Inside a vacuum gate valve, this plate carries the gate up and down and spreads its two discs. Origin: bore axis and middle plane, gate shut.

- Two links push with up to 2.5 kN each on 8 mm pins at x = ±40, y = 110. The right link lies 2 to 7 mm in front of the middle plane, the left one as far behind.
- Eight roller cages, 20.04 mm across, sit on a 160 mm circle, 22.5° off the axes.
- A positioning plate, 25.8 mm wide and 10 mm thick, runs from y = −104 to 77. The driver rises 8 mm alone, then lifts it by 56 mm wide shoulders whose underside is at y = −48.
- Eight 13 × 4 mm ball bearings on 5 mm axles guide it in two tracks. Track faces stand at x = ±111, with grooves 13.2 mm wide and 6.5 mm deep.
- The discs close to 6.2 mm from the middle plane.

Ultra-high vacuum, 150 °C bake-out with the gate open, no grease. 300 a year.

Everything here shares one flat plate: 304, 10 mm thick, which leaves 1.2 mm to each disc. The outline is laser cut, with 0.5 mm left on each flank of the guide slot. Those flanks and the cage, pin and axle holes are machined afterwards, because a laser edge is too rough for a press fit and too inexact for a slide with 0.2 mm of play.

The central opening ends at y = −56, 8 mm below the positioning plate's shoulders; that gap is the free travel before the lift. The 26 mm guide slot gives 0.2 mm of play and is open at the bottom, since the positioning plate reaches below the driver.

Each ear is milled to 6 mm, on opposite faces, so its link runs 1 mm clear. The link's middle lies 6.5 mm off the ear's, so the push also bends the ear. Just below the pin it carries 2,500/(20 × 6) + 2,500 × 6.5/(20 × 6²/6) = 21 + 135 = 156 MPa. Cold, 304 yields at about 205 MPa, so the ear holds. At 150 °C it yields near 150 MPa, so the gate must not be driven during bake-out.

Four bearings sit on the arm ends and run on the groove flanks. Four more turn the other way, on lugs thinned to 4.5 mm, and run on the groove floors. Together they guide the plate in both directions. Small cross holes vent the blind axle holes, which would otherwise leak trapped gas into the vacuum.

The part in CadQuery (millimetres):

```python
"""Driver."""

import cadquery as cq

LOCK_CIRCLE = 160
LOCK_PAIRS = 8
CAGE_D = 20
DRIVER_D, DRIVER_T, DRIVER_TOP, OPENING, OPENING_R, GUIDE_TOP = 194, 10, 93, 112, 26, 79
ARM_X, ARM_Y, ARM_W, EAR_R, EAR_FACE = 110.5, 56, 24, 10, 1
SIDE_WHEEL_Y, SIDE_LUG, SIDE_ROOM = 72, 11, 16  # four more wheels run on the tracks' floors
TONGUE_W = 26
AXLE_D = 5
AXLE_IN = 4.5
WRIST = (40, 110)
PIN_D = 8


def rounded_block(width, height, radius, y=0):
    return cq.Workplane("XY").box(width, height, DRIVER_T).edges("|Z").fillet(radius).translate((0, y, 0))


driver = (
    cq.Workplane("XY", origin=(0, 0, -DRIVER_T / 2))
    .circle(DRIVER_D / 2)
    .extrude(DRIVER_T)
    .pushPoints([(0, ARM_Y), (0, -ARM_Y)])
    .rect(2 * ARM_X, ARM_W)
    .extrude(DRIVER_T)
    .pushPoints([(0, SIDE_WHEEL_Y), (0, -SIDE_WHEEL_Y)])
    .slot2D(2 * ARM_X + SIDE_LUG, SIDE_LUG)
    .extrude(DRIVER_T)
    .pushPoints([(0, WRIST[1] / 2)])
    .rect(2 * (WRIST[0] + EAR_R), WRIST[1])
    .extrude(DRIVER_T)
    .cut(rounded_block(2 * (WRIST[0] - EAR_R), WRIST[1], 5, DRIVER_TOP + WRIST[1] / 2))
    .pushPoints([WRIST, (-WRIST[0], WRIST[1])])
    .circle(EAR_R)
    .extrude(DRIVER_T)
    .cut(rounded_block(OPENING, OPENING, OPENING_R))
    .cut(rounded_block(TONGUE_W, 2 * DRIVER_D, 5, GUIDE_TOP - DRIVER_D))  # guide for the positioning plate
)
driver = (
    driver.edges("|Z")
    .edges(cq.selectors.BoxSelector((-TONGUE_W, -OPENING / 2 - 1, -1), (TONGUE_W, -OPENING / 2 + 1, 1)))
    .chamfer(4)
)

locks = (
    cq.Workplane("XY")
    .polarArray(LOCK_CIRCLE / 2, 180 / LOCK_PAIRS, 360, LOCK_PAIRS)
    .circle(CAGE_D / 2)
    .extrude(DRIVER_T, both=True)
)
driver = driver.cut(locks)

# each ear is thinned for its link
ear_room = (
    cq.Workplane("XY", origin=(*WRIST, EAR_FACE))
    .box(3 * EAR_R, 2 * EAR_R + 4, DRIVER_T, centered=(True, True, False))
)
pin = cq.Workplane("XY", origin=(*WRIST, 0)).circle(PIN_D / 2).extrude(DRIVER_T, both=True)

# and each lug for its wheel
lugs = [(ARM_X, SIDE_WHEEL_Y), (ARM_X, -SIDE_WHEEL_Y)]
wheel_room = (
    cq.Workplane("XY", origin=(0, 0, AXLE_IN - DRIVER_T / 2))
    .pushPoints(lugs)
    .circle(SIDE_ROOM / 2)
    .extrude(DRIVER_T)
)
lug_axles = cq.Workplane("XY").pushPoints(lugs).circle(AXLE_D / 2).extrude(DRIVER_T, both=True)

arm_axles = (
    cq.Workplane("YZ", origin=(ARM_X, 0, 0))
    .pushPoints([(ARM_Y, 0), (-ARM_Y, 0)])
    .circle(AXLE_D / 2)
    .extrude(-(AXLE_IN + 2))
)
# vents behind the axles
vents = (
    cq.Workplane("XY")
    .pushPoints([(ARM_X - AXLE_IN - 2, y) for y in (ARM_Y, -ARM_Y)])
    .circle(1.5)
    .extrude(DRIVER_T, both=True)
)

for tool in (ear_room, pin, wheel_room, lug_axles, arm_axles, vents):
    driver = driver.cut(tool).cut(tool.rotate((0, 0, 0), (0, 1, 0), 180))

result = driver
```
